We need a rolling front edge for the hinged flaps under a pool cleaner, so that they climb drain covers instead of catching on them. Four per cleaner, 240,000 a year.

The flap is pushed from a hinge 20.5 above the floor. It holds your part 39 ahead of that hinge, in a snap clip at the middle: bore 4.6, mouth 3.7, width 20.4, outside radius 3.8. The flap's plate ends 11.6 behind your axis on both sides of the clip.

Flaps repeat every 51 mm. The edge to climb is 7 mm high. It carries little more than the flap's weight, at up to 9 m a minute, in water with sand.

Radius comes first. With radius r, the axis lies 20.5 − r below the hinge, and the push points down at the roller. At r = 9 it climbs only 6.5 mm, short of the 7 asked. At r = 11 it climbs 8.4 and still clears the plate behind by 0.6.

Two rollers and their axle are one acetal moulding, so there is nothing to assemble but the snap. The 4.4 axle runs in the 4.6 clip, and acetal stands that wet and ungreased. The free length between the rollers is 21, which gives the clip 0.3 on each side.

Each roller is 14.5 long, and the whole is 50, so neighbours pass with 1 between them. Solid rollers 22 thick would sink in the mould. A side core therefore hollows each end down to a 2.2 web and leaves a wall of about 2. The outer edges are rounded. The piece lies in the parting line.

The model, in build123d:

```python
"""Skirt roller. Two rollers on one axle."""

from math import atan2, cos, tan
from build123d import *

SKIRT_W = 50
SHOE_ROLLER_R = 11
SHOE_ROLLER_L = 14.5
SHOE_AXLE_D = 4.4


def corners(points, grow):
    """Each corner (u, v) or (u, v, radius), moved outward by grow: where it starts, its middle, its end, its centre and its turn."""
    flat = [Vector(*p[:2]) for p in points]
    way = 1 if sum(a.cross(b).Z for a, b in zip(flat, flat[1:] + flat[:1])) > 0 else -1
    found = []
    for k, point in enumerate(points):
        come, go = (flat[k] - flat[k - 1]).normalized(), (flat[(k + 1) % len(flat)] - flat[k]).normalized()
        normals = Vector(come.Y + go.Y, -come.X - go.X) * way
        at = flat[k] + normals * (grow / (1 + come.dot(go)))
        turn = atan2(come.cross(go).Z, come.dot(go))
        radius = point[2] + grow * (way if turn > 0 else -way) if len(point) > 2 and point[2] else 0
        if radius <= 0:
            found.append((at, None, at, None, turn))
            continue
        inward, reach = (go - come).normalized(), radius * tan(abs(turn) / 2)
        centre = at + inward * (radius / cos(turn / 2))
        found.append((at - come * reach, centre - inward * radius, at + go * reach, centre, turn))
    return found


def outline(points, grow=0.0, z=0.0):
    """The closed line through those corners."""
    found, up, edges = corners(points, grow), Vector(0, 0, z), []
    for (start, middle, end, _, _), after in zip(found, found[1:] + found[:1]):
        if middle is not None:
            edges.append(Edge.make_three_point_arc(start + up, middle + up, end + up))
        if (after[0] - end).length > 1e-6:
            edges.append(Edge.make_line(end + up, after[0] + up))
    return Wire(edges)


def sketch(points, plane=Plane.XY):
    """That outline as a face on a plane, to extrude."""
    face = Face(outline(points))
    return (face if face.normal_at().Z > 0 else -face).transform_shape(plane.reverse_transform)


def section(points, plane=Plane.XY):
    """Corners given as (radius, height), as a face to revolve about the plane's normal."""
    return sketch(points, Plane.XZ).transform_shape(plane.reverse_transform)


end = SKIRT_W / 2
half = [(SHOE_AXLE_D / 2, end - SHOE_ROLLER_L), (SHOE_ROLLER_R, end - SHOE_ROLLER_L + 0.25, 1), (SHOE_ROLLER_R, end, 0.8),
    (SHOE_ROLLER_R - 1.9, end), (SHOE_ROLLER_R - 2.1, end - SHOE_ROLLER_L + 2.2), (0, end - SHOE_ROLLER_L + 2.2)]
with BuildPart() as part:
    revolve(section([*half, *((p[0], -p[1], *p[2:]) for p in reversed(half))]), Axis.Z)

result = part.part
```
